An airlock module stands on a trolley rail by an upright plate at its flank; 100 a year. With y from the trolley's front and z from the rail, an acrylic door well, 390 x 510 mm, passes through from (260, 45), an acrylic front frame meets the inner face from y 240 to 260, and a porch rests at z 38 ahead of it. M5 screws hold a door hinge of 6 N·m at (216, 20) and (246, 20) and a header at (225, 720) and (225, 775); M4 screws hold a top cover at z 816, y 260 and 680, and a rear cover at y 715, z 60, 420 and 770; a 40 mm loom passage lies at (400, 700), hoses of 16 and 10 mm at (688, 480) and (692, 220), and the outer door and fascia fill the space before y 240 from z 47 to 574.

Well, frame, hinge and covers locate on this plate, so I rout it in one piece from 10 mm acrylic, which cements to the well and frame. Edge threads are tapped afterwards in a jig; M4 leaves 3 mm of wall on each side.

The outline follows the neighbours. A toe 38 mm high runs forward to y 20 under the porch. Above it the front edge stands back at y 240, behind the door and fascia. Over z 580 it steps forward to y 205, because the header's screws lie at y 225. Both inside corners have 5.5 mm radii.

The well's window is 0.5 mm larger at the rear and top only: the well is set against the front and bottom edges, and cement fills the rest. Corner reliefs of 12 mm clear its square corners.

The hinge's 6 N·m loads its screws with 6,000 / 30 = 200 N each, or 200 / (5 x 10) = 4 MPa on the acrylic. Their 5.1 mm holes fit closely, so the hinge can hardly shift.

The model, in build123d:

```python
"""Left side plate, laid flat: x runs back from the trolley's front, y up from the rail, and z from the outer face to the inner."""

from build123d import *

ANCHOR_HOLE = 8
ANCHORS = [(330, 15), (670, 15)]
T = 10
PANE_Y = 10
KNEE_Z = 380
ROOF_Z = 570
SLOPE_Y = PANE_Y + ROOF_Z - KNEE_Z
REAR_Y = 715
UPPER_Y = SLOPE_Y + 5
RELIEF = (380, 480)
THICK = 20
FRAME_Y = 240
FRAME_TOP = 574
BOX_Y = FRAME_Y + THICK
WELL = (BOX_Y, 650, 45, 555)  # the well in which the inner door rises
WELL_PLAY = 0.5  # behind and above it in the side plate, filled with cement
HINGE_HOLE = 5.1
HINGE_SCREWS = [(216, 20), (246, 20)]
PORCH_H = 41
WALL = 3
LOOM_HOLE = (400, 700)
DRAIN_HOLE = (692, 220)
RELIEF_HOLE = (688, RELIEF[1])
TOP_Z = 819
BRACKET_SCREWS = [(225, 720), (225, 775)]
TOP_SCREW_YS = (260, 680)
REAR_SCREW_ZS = (60, 420, 770)
PITCH = {3: 0.5, 4: 0.7, 5: 0.8, 6: 1, 10: 1.5}
UP = (0, 0, 1)
FRONT = (0, -1, 0)
BACK = (0, 1, 0)
LEFT = (-1, 0, 0)
RIGHT = (1, 0, 0)
UNDER = (Align.CENTER, Align.CENTER, Align.MAX)
CUT = Mode.SUBTRACT


def facing(way, x=0, y=0, z=0):
    """A place whose z points that way; on an upright face its y points up."""
    return Location(Plane((x, y, z), {BACK: LEFT, RIGHT: BACK, LEFT: FRONT}.get(way, RIGHT), way))


def grid(xs, ys):
    return [(x, y) for x in xs for y in ys]


def rect(x0, x1, y0, y1, r=0, mode=Mode.ADD):
    with Locations(((x0 + x1) / 2, (y0 + y1) / 2)):
        RectangleRounded(abs(x1 - x0), abs(y1 - y0), r, mode=mode) if r else Rectangle(abs(x1 - x0), abs(y1 - y0), mode=mode)


def circles(points, d, mode=CUT):
    with Locations(*points):
        Circle(d / 2, mode=mode)


def blend(sketch, r, *points):
    """Rounds the corners of a sketch that lie nearest to the points."""
    fillet([sketch.vertices().sort_by_distance((*p, 0))[0] for p in points], r)


def drill(places, d, depth):
    with Locations(*places):
        Cylinder(d / 2, depth, align=UNDER, mode=CUT)


def tap(places, size, depth, core=None):
    """A blind thread, and the tap drill's hole beyond it."""
    drill(places, size, depth)
    drill(places, size - PITCH[size], core or depth + 2.5 * PITCH[size])


TOP_TAPS = [facing(BACK, y, TOP_Z - WALL, T / 2) for y in TOP_SCREW_YS]
REAR_TAPS = [facing(RIGHT, REAR_Y, z, T / 2) for z in REAR_SCREW_ZS]
UPPER = [(UPPER_Y, TOP_Z - WALL), (REAR_Y, TOP_Z - WALL), (REAR_Y, 0)]
left = True

with BuildPart() as p:
    with BuildSketch() as s:
        toe, step = PORCH_H - WALL, FRAME_TOP + 6
        Polygon((20, 0), (20, toe), (FRAME_Y, toe), (FRAME_Y, step), (UPPER_Y, step), *UPPER, align=None)
        blend(s, 5.5, (FRAME_Y, toe), (FRAME_Y, step))
        circles(BRACKET_SCREWS, 5)
        circles(HINGE_SCREWS, HINGE_HOLE)
        if left:
            rear, top = WELL[1] + WELL_PLAY, WELL[3] + WELL_PLAY
            rect(WELL[0], rear, WELL[2], top, mode=CUT)
            circles(grid((WELL[0] + 6, rear - 6), (WELL[2], top)) + [DRAIN_HOLE], 12)
            circles([LOOM_HOLE], 40)
            circles([RELIEF_HOLE], 18)
        else:
            circles(ANCHORS, ANCHOR_HOLE)
    extrude(amount=T, dir=UP)
    tap(TOP_TAPS + REAR_TAPS, 4, 11)

result = p.part
```
